People push this robot by hand when it is switched off, and the same part at its back holds the touchscreen. It stands across a plastic roof that slopes 13.5° down to the rear there, about 780 mm above the floor, arched to R1400 lengthwise and R6000 across. Four M6 bolts come up through the roof on one line, 30 and 335 mm either side of centre, and their seats hold the part 3.2 mm off the roof. Two 20 mm metal posts rise from the structure 58 mm either side of centre, 130 mm above the roof. Midway between them the screen's lead comes up through a cable gland, 17.3 mm across its corners and 22 mm high, and a 5 mm foam seal lies round gland, posts and inner bolts. A sensor tower begins 23 mm ahead of the bolt line. The screen is 170 × 96 mm, with M5 screws at 154 × 80 mm, and should face a standing operator. Allow 200 N on one grip. 300 a year.

A hollow piece about 710 mm wide at 300 a year points to rotomoulding, here in 4 mm polyethylene. The mould parts through the middle of the grips.

The bridge is 130 mm high, which puts the grips about 0.9 m above the floor. Two openings, 142 mm wide at the top and about 90 mm high, take a gloved hand. The bar above them is 38 × 44 mm with edges rounded to 15 mm; 200 N in the middle gives 7,100 N·mm / 4,700 mm³ = 1.5 MPa, low enough for a plastic that creeps. At 44 mm thick it stays 1 mm behind the tower.

The foot follows the roof's double curve. Rivet nuts take the four M6 bolts, and 20.5 mm holes let both posts run through to the top, where they hold the bridge against tipping. A desk 192 mm wide grows out of the back at 45°. With the roof's slope, the screen faces 31.5° upward.

The model, in CadQuery:

```python
"""Handle bridge, drawn in its place on the robot: x runs to the robot's left, y rearward from the drive axle, z up from the floor.
The bolt line crosses the roof's centre at y 366.8, z 779.3."""

import math
import cadquery as cq

SIDES = (-1, 1)
HALF_WIDTH = 386
SHELL_WALL = 4
ROOT_R = 3
CREST_Y = 40
CREST_Z = 818
ROOF_R = 1400
CROWN_R = 6000
BRIDGE_ANGLE, BRIDGE_H, BRIDGE_T, BRIDGE_X, BRIDGE_R = 13.5, 130, 44, (358, 341), 58
GRIP_X, GRIP_H, GRIP_R = (166, 316, 308), 92, 22
BRIDGE_EDGE_R, BRIDGE_FOOT_R, BRIDGE_WALL = 15, 7, 4
BRIDGE_BOLT_X = (-335, -30, 30, 335)
HANDLE_POST_X = 58
HANDLE_POST_D = 20
ROOF_SLEEVE = (6.4, 12, 6)
SCREEN_HOLES = (154, 80)
CONSOLE, CONSOLE_X, CONSOLE_FOOT, CONSOLE_R = ((20, 112), (102, 30)), 96, 13, 8  # upper and lower edge of the desk behind the bridge
RIVET_NUT = {5: (10, 1, 7, 14.5, 5.5), 6: (13, 1.5, 9, 16.5, 6.5)}  # head, its height, hole, body length, thread length
END_PLAY = 0.2
PORT_D = 20
BEDDING = 0.1  # under a flat seat on a moulded face

BRIDGE_SEAT = SHELL_WALL + END_PLAY + BEDDING  # how far below the roof's top the metal sleeves round the bolts begin
BRIDGE_GAP = ROOF_SLEEVE[2] + RIVET_NUT[6][1] - BRIDGE_SEAT  # the roof seals are squeezed by a third

# The bridge is drawn upright, with its origin where the bolt line crosses the roof's centre, and leaned back at the end.


def slab(plane, points, growth, depth):
    """A plate that reaches to depth on both sides of the plane, its outline moved outward by growth."""
    outline = cq.Workplane(plane).workplane(offset=-depth).polyline(points).close()
    if growth:
        outline = outline.offset2D(growth, "intersection")
    return outline.extrude(2 * depth)


def roof(inset):
    """All that lies under the roof: crowned across, arched from nose to tail."""
    half = 1.5 * HALF_WIDTH
    edge = math.sqrt((CROWN_R - inset) ** 2 - half**2) - CROWN_R
    return (
        cq.Workplane("XZ")
        .moveTo(-half, edge)
        .threePointArc((0, -inset), (half, edge))
        .lineTo(half, -CREST_Z)
        .lineTo(-half, -CREST_Z)
        .close()
        .revolve(120, (0, -ROOF_R), (1, -ROOF_R))
        .rotate((0, 0, -ROOF_R), (1, 0, -ROOF_R), -60)
    )


def console(inset):
    """The desk that turns the touchscreen up toward the operator."""
    (near, top), (far, tip) = CONSOLE
    profile = [(0, CONSOLE_FOOT), (far, CONSOLE_FOOT), (far, tip), (near - CONSOLE_R, top + CONSOLE_R), (0, top + CONSOLE_R)]
    return slab("YZ", profile, -inset, CONSOLE_X - inset).edges("not <Y").fillet(CONSOLE_R - inset)


def bridge_skin(inset):
    root = -30
    back = BRIDGE_T / 2 - inset
    outline = [(-BRIDGE_X[0], root), (BRIDGE_X[0], root), (BRIDGE_X[1], BRIDGE_H), (-BRIDGE_X[1], BRIDGE_H)]
    opening = [(GRIP_X[0], root), (GRIP_X[1], root), (GRIP_X[2], GRIP_H), (GRIP_X[0], GRIP_H)]
    grip = slab("XZ", opening, inset, BRIDGE_T).edges("|Y and >Z").fillet(GRIP_R + inset)
    skin = (
        slab("XZ", outline, -inset, back)
        .edges("|Y and >Z")
        .fillet(BRIDGE_R - inset)
        .cut(grip)
        .cut(grip.mirror("YZ"))
    )
    skin = skin.faces("<Y or >Y").edges("not <Z").fillet(BRIDGE_EDGE_R - inset)

    # feet, shaped to the roof
    skin = skin.cut(roof(-BRIDGE_GAP - inset))
    skin = skin.edges().filter(lambda e: e.Center().z < 10).fillet(BRIDGE_FOOT_R - inset)

    # desk, rounded where it leaves the back of the bridge
    rim = cq.selectors.BoxSelector(
        (-CONSOLE_X - 1, back - 0.5, CONSOLE_FOOT - 1),
        (CONSOLE_X + 1, back + 0.5, CONSOLE[0][1]),
    )
    return skin.union(console(inset)).edges(rim).fillet(ROOT_R + inset)


def bore(plane, diameter, points=((0, 0),)):
    """Drills through the wall whose outer face lies on the plane."""
    return (
        cq.Workplane(plane)
        .workplane(offset=-BRIDGE_WALL - 2)
        .pushPoints(points)
        .circle(diameter / 2)
        .extrude(BRIDGE_WALL + 4)
    )


bridge = bridge_skin(0).cut(bridge_skin(BRIDGE_WALL))

# bolts to the roof; the outer ones stand square to its crown
for x in BRIDGE_BOLT_X:
    lean = math.asin(x / CROWN_R) if abs(x) > HANDLE_POST_X else 0
    s, c = math.sin(lean), math.cos(lean)
    seat = cq.Plane(
        origin=(x + BRIDGE_GAP * s, 0, CROWN_R * (c - 1) + BRIDGE_GAP * c),
        xDir=(c, 0, -s),
        normal=(-s, 0, -c),
    )
    bridge = bridge.cut(bore(seat, RIVET_NUT[6][2]))

# cable port and handle posts
underside = cq.Plane(origin=(0, 0, BRIDGE_GAP), xDir=(1, 0, 0), normal=(0, 0, -1))
crest = cq.Plane(origin=(0, 0, BRIDGE_H), xDir=(1, 0, 0), normal=(0, 0, 1))
posts = [(side * HANDLE_POST_X, 0) for side in SIDES]
bridge = (
    bridge.cut(bore(underside, PORT_D))
    .cut(bore(underside, HANDLE_POST_D + 0.5, posts))
    .cut(bore(crest, HANDLE_POST_D + 0.5, posts))
)

# touchscreen; it faces 31 degrees upward
(near, top), (far, tip) = CONSOLE
screen = cq.Plane(
    origin=(0, near + (far - near) * 0.48, top + (tip - top) * 0.48),
    xDir=(1, 0, 0),
    normal=(0, top - tip, far - near),
)
screen_nuts = [(x * SCREEN_HOLES[0] / 2, y * SCREEN_HOLES[1] / 2) for x in SIDES for y in SIDES]
bridge = bridge.cut(bore(screen, PORT_D)).cut(bore(screen, RIVET_NUT[5][2], screen_nuts))

# onto the roof, so many degrees behind its crest
result = (
    bridge.translate((0, 0, ROOF_R))
    .rotate((0, 0, 0), (1, 0, 0), -BRIDGE_ANGLE)
    .translate((0, CREST_Y, CREST_Z - ROOF_R))
)
```
